- A vacuum chamber of stainless steel 304 needs a port for a KF16 pump hose; this piece is that port.
- Datum: the chamber's vertical axis. The port's axis is horizontal and meets it.
- The chamber's flat outer face is 69 mm from the datum. A seat of 20 mm bore runs in from there to 61 mm, followed by a 16 mm bore into the cavity.
- The outer end takes a KF16 centring ring and clamp to ISO 2861: flange 30 mm, recess 17.2 mm, back sloped at 15°.
- The clamp is 16 mm wide, centred on the joint, and is swung on by hand.
- Full 16 mm bore for pumping.
- Inside 1e-4 mbar, outside 1 bar; baked at 80 °C. No trapped gaps toward the vacuum.
- Permanent, leak-tight joint to the chamber. 60 a year.

The standard fixes the flange, so my choices are the length, the tube and the joint. The tube is 19.9 mm outside, 0.1 mm under its seat, and 16 mm inside. That leaves a wall of almost 2 mm and keeps the full pumping bore.

The piece is 26.5 mm long. With 8 mm of it in the seat, the flange face stands 18.5 mm off the chamber's flat. The clamp reaches about 6 mm behind that face, so some 12 mm remain behind it for fingers and for swinging the jaws.

I turn it from 304 bar, the chamber's own material, so the two weld without trouble. The weld is made on the vacuum side, at the inner end of the tube. A weld on the outside would leave the seat's gap open to the vacuum, where it would hold gas. The recess is 2.5 mm deep, and the 15° slope starts behind a 3 mm rim.

The part in CadQuery (millimetres):

```python
"""Pump stub."""

import math
import cadquery as cq

KF_D, KF_RECESS_D, KF_TUBE, KF_BORE = 30, 17.2, 20, 16  # ISO 2861, KF16
KF_RIM = 3
KF_RECESS = 2.5
KF_SLOPE = math.tan(math.radians(15))
PUMP_FACE = 87.5
STUB_SEAT = 61
STUB_PLAY = 0.1


def turned(*profile):
    """Revolves (radius, z) points about z."""
    return cq.Workplane("XZ").polyline(profile).close().revolve(360, (0, 0), (0, 1))


def kf_flange(length, clear=KF_BORE, play=0):
    """An ISO 2861 KF16 flange with its face on z = 0 and its tube along z."""
    flange, recess, tube, inside = KF_D / 2, KF_RECESS_D / 2, (KF_TUBE - play) / 2, clear / 2
    return turned((recess, 0), (flange, 0), (flange, KF_RIM), (tube, KF_RIM + (flange - tube) * KF_SLOPE), (tube, length),
                  (inside, length), (inside, KF_RECESS), (recess, KF_RECESS))


result = kf_flange(PUMP_FACE - STUB_SEAT, play=STUB_PLAY)
```
